- Job: the bottom side member of a small robot's frame. It also carries a free roller that bears the machine's weight while it crosses a gap.
- It fits between two 15 mm square posts whose facing sides are 340 mm apart. Each post has an M3 clearance hole on the member's centre line.
- Positions from the front post's face:
  - a cross bar ends on the inner side at 67.5, with an M3 threaded core
  - a beam is screwed on top at 121.5 and 143.5
  - a 3 mm plate is screwed to the inner side at 179.5 and 237.5
  - the roller's M4 bolt passes at 297.5
  - a mast is screwed to the outer side at 317.5
- Roller load: 74 N upward, 18.7 mm inward of the member's centre line.
- Screws are M3 unless stated. Indoor use, two a year.

Most neighbours are screwed to three different sides, at places that may move during fitting. I choose 15 × 15 T-slot profile in 6063-T6, where sliding M3 nuts take the beam, plate and mast without any drilling.

The bar is sawn to 340 mm, and its core is tapped M3 at both ends, 13 mm deep, for the screws through the posts.

Two holes go right across. One of 3.4 mm at 67.5 lets a screw reach the cross bar's end. One of 4.5 mm at 297.5 takes the roller's bolt, which needs both walls because the roller hangs to one side: 74 N × 18.7 mm twists the joint with 1.4 N m.

That larger hole follows the middle of the 3.5 mm slot, so it takes only 0.5 mm off each lip. It also lies 42.5 mm from the rear end, well clear of the thread. Bending there is 74 × 297.5 × 42.5/340 = 2.8 N m.

The model, in CadQuery:

```python
"""Lower rail, drawn standing on its front end: z runs backward from the front post's face, and x from side to side."""

import math
import cadquery as cq

CLEAR = {2: 2.4, 3: 3.4, 4: 4.5, 6: 6.6}  # clearance holes by thread
BAR = 15
HALF = BAR / 2
SLOT_MOUTH, SLOT_LIP, SLOT_WIDE, SLOT_WALL, SLOT_DEEP, CORE = 3.5, 1.1, 5.7, 3.6, 4.7, 2.5
END_THREAD = 13
FRONT_Y = -225
LOW_CROSS_Y = -150
MAST_Y = 100
MID_Y = MAST_Y + 2 * BAR
LOW_Z = 30
RAIL_L = MID_Y - FRONT_Y - BAR
GAP_ROLLER_AT = (80, LOW_Z)


def turned(point, degrees):
    c, s = math.cos(math.radians(degrees)), math.sin(math.radians(degrees))
    return point[0] * c - point[1] * s, point[0] * s + point[1] * c


def cross_hole(d, z):
    """Hole right through the piece at hand, square to its length."""
    return cq.Workplane("YZ").moveTo(0, z).circle(d / 2).extrude(2 * BAR, both=True)


def slot_outline():
    side = [(SLOT_MOUTH / 2, HALF), (SLOT_MOUTH / 2, HALF - SLOT_LIP), (SLOT_WIDE / 2, HALF - SLOT_LIP),
            (SLOT_WIDE / 2, HALF - SLOT_WALL), (SLOT_WIDE / 2 - SLOT_DEEP + SLOT_WALL, HALF - SLOT_DEEP)]
    side = [(HALF, HALF), *side, *[(-x, y) for x, y in reversed(side)]]
    return [tuple(round(c, 3) for c in turned(p, 90 * k)) for k in range(4) for p in side]


rail = (
    cq.Workplane("XY")
    .polyline(slot_outline()).close()
    .moveTo(0, 0).circle(CORE / 2)
    .extrude(RAIL_L)
)

# M3 threads in the core, at the start and at the far end
for end in ("<Z", ">Z"):
    rail = rail.faces(end).workplane(origin=(0, 0, 0)).hole(3, END_THREAD)

rail = rail.cut(cross_hole(CLEAR[3], LOW_CROSS_Y - FRONT_Y - HALF))
rail = rail.cut(cross_hole(CLEAR[4], GAP_ROLLER_AT[0] - FRONT_Y - HALF))

result = rail
```
